A 5-inch quadcopter's right rear arm carries a 28 mm motor that pulls 18 N upward; its tip may rise 1.5 mm, it should be light, and 800 a year are needed. From the motor's axis, x outward along the arm and y square to it on the nose side, the motor takes four M3 screws on a 16 mm circle at 45 degrees to x and a 7 mm shaft clearance, while two plates 5 mm apart clamp the root from x −89 inward with M3 screws at (−95, 0) and (−113.5, −1.5). The root butts on a key face that crosses the axis at x −120.8 and 45 degrees, nearer the motor on the tail side, and clears a 5.7 mm screw head at (−108.5, 5); knocks come from straight astern, and a soft guard must plug into the motor end.

Stiffness and crash strength point to 7075-T6, milled from 5 mm plate to fill the clamp. The shank is 10 mm wide. A channel 4 mm deep from below leaves a 1 mm skin, and its side walls grow from 1.2 mm near the motor to 2.3 mm at the root, where bending is greatest.

With an average I of 60 mm⁴ the tip rises 18 × 89³ / (3 × 71,000 × 60) = 1.0 mm. At the channel's root the stress is 18 × 85 × 2.9 / 66 = 67 MPa, against a yield near 500.

The root steps in by 3 mm on the nose side and passes the screw head with about 0.2 mm to spare. Its end is cut at 45 degrees to lie flat on the key. A horn reaches 20 mm from the axis toward the tail, 6 mm past the motor, and takes the knock first. A pocket in the horn and a triangular hole inboard of the motor receive the guard's plugs.

CAD program (FreeCAD, mm):

```python
"""Mirrored rear arm."""

import math
import FreeCAD as App
import Part
from FreeCAD import Vector

ARM_T = 5
M3_CLEAR = 3.2
REAR_MOTOR, REAR_SWEEP, REAR_SCREWS = (88.4, 84), 45, [(-95, 0), (-113.5, 1.5)]
ARM_W = 10
REAR_STEP = [(-101, -ARM_W / 2, 6), (-106, -2, 4)]  # the rear root narrows past the heads of the stack screws
ARM_SKIN, CHANNEL_R, CHANNEL_TIP, CHANNEL_TO_SCREW = 1, 2.1, -16, 7.5
TIP_RAIL = 1.2
REAR_RAIL = 2.3
REAR_ROOT_POCKET = (11, 4.4)
HORN_POCKET = [(7.2, -10.1, 1.05), (9.9, -11.4, 2), (16.2, -11.4, 1.05), (10.8, -5.8, 1.05)]
MOTOR_PCD, MOTOR_SLOT, MOTOR_RELIEF_D = 16, (4.4, M3_CLEAR, 1.2), 7  # 22xx motor base, 16 x 16, M3
PAD_NECK = -13.2
PAD_HORN = [(1, -8.3, 14), (9.5, -12.6, 3), (16.3, -12.6, 1.2), (16.3, -9.7, 2), (8.5, -1.7, 3)]
PAD_LOBES = [(8.5, 2.3, 3), (12.2, 6, 1.5), (7.8, 11.3, 1.5), (0, 8.2, 14), (-7.6, 11.3, 1.5)]
PAD = [(PAD_NECK, -ARM_W / 2, 8), (-7.6, -11.3, 1.5), *PAD_HORN, *PAD_LOBES, (PAD_NECK, ARM_W / 2, 8)]
PAD_TRIANGLE = [(-14.8, 0, 0.8), (-8.6, -3.4, 0.8), (-8.6, 3.4, 0.8)]
PAD_VENT = [(-1.3, 5.5, 0.8), (1.3, 5.5, 0.8), (3.1, 7.5, 0.8), (-3.1, 7.5, 0.8)]
KEY_HALF = 3
KEY_PLAY = 0.05


def profile(corners):
    """A flat face with straight sides between the corners (x, y, radius)."""
    points, ends, edges = [Vector(x, y, 0) for x, y, _ in corners], [], []
    for k, (*_, radius) in enumerate(corners):
        here = points[k]
        back, on = (points[k - 1] - here).normalize(), (points[(k + 1) % len(points)] - here).normalize()
        half = back.getAngle(on) / 2
        reach = radius / math.tan(half)
        crown = here + (back + on).normalize() * (radius / math.sin(half) - radius)
        ends.append((here + back * reach, crown, here + on * reach))
    for k, (start, crown, end) in enumerate(ends):
        assert (start - ends[k - 1][2]).dot(points[k] - points[k - 1]) > 0, f"no room for the radius at {corners[k]}"
        edges.append(Part.LineSegment(ends[k - 1][2], start).toShape())
        edges.append(Part.Arc(start, crown, end).toShape())
    return Part.Face(Part.Wire(edges))


def rounded_rectangle(length, width, radius, x=0, y=0):
    """The corners of a rectangle centred on (x, y)."""
    return [(x + i * length / 2, y + j * width / 2, radius) for i, j in ((-1, -1), (1, -1), (1, 1), (-1, 1))]


def flipped(corners, x=1, y=1, shift=0):
    return [(x * u, y * v + shift, radius) for u, v, radius in corners]


def on_arm(motor, sweep, u, v=0):
    """A point of the frame, u outward from a left motor and v toward the tail."""
    c, s = math.cos(math.radians(sweep)), math.sin(math.radians(sweep))
    return motor[0] + u * c - v * s, motor[1] + u * s + v * c


def arm_u(motor, sweep, x, v):
    """How far out along an arm its line v crosses the frame's x."""
    return (x - on_arm(motor, sweep, 0, v)[0]) / math.cos(math.radians(sweep))


REAR = (REAR_MOTOR, REAR_SWEEP)


def arm(motor, sweep, screws, horn, rail, pocket, step=()):
    """A left arm about its motor's axis. Its root is cut to lie flat on the key's spine."""
    flanks = (step[-1][1] if step else horn * ARM_W / 2, -horn * ARM_W / 2)
    root = [(arm_u(motor, sweep, KEY_HALF + KEY_PLAY, v), v, 1.5) for v in flanks]
    channel = [(screws[0][0] + CHANNEL_TO_SCREW, ARM_W / 2 - rail, CHANNEL_R), (CHANNEL_TIP, ARM_W / 2 - TIP_RAIL, CHANNEL_R)]
    through = Vector(0, 0, ARM_T)
    body = profile([*flipped(PAD, y=horn), *step, *root]).extrude(through)

    cuts = [profile(c).extrude(through) for c in (PAD_TRIANGLE, PAD_VENT, flipped(PAD_VENT, y=-1))]
    cuts.append(Part.makeCylinder(MOTOR_RELIEF_D / 2, ARM_T))
    slot = profile(rounded_rectangle(*MOTOR_SLOT, x=MOTOR_PCD / 2)).extrude(through)
    cuts += [slot.rotated(Vector(0, 0, 0), Vector(0, 0, 1), 45 + 90 * k) for k in range(4)]

    root_pocket = rounded_rectangle(*pocket, CHANNEL_R, x=(screws[0][0] + screws[1][0]) / 2, y=screws[1][1])
    for corners in (channel + flipped(channel[::-1], y=-1), flipped(HORN_POCKET, y=horn), root_pocket):
        cuts.append(profile(corners).extrude(Vector(0, 0, ARM_T - ARM_SKIN)))

    cuts += [Part.makeCylinder(M3_CLEAR / 2, ARM_T, Vector(x, y, 0)) for x, y in screws]
    return body.cut(cuts)


def make_rear_arm():
    return arm(*REAR, REAR_SCREWS, -1, REAR_RAIL, REAR_ROOT_POCKET, REAR_STEP)


shape = make_rear_arm()

result = shape.mirror(Vector(0, 0, 0), Vector(0, 1, 0))
Part.show(result)
```
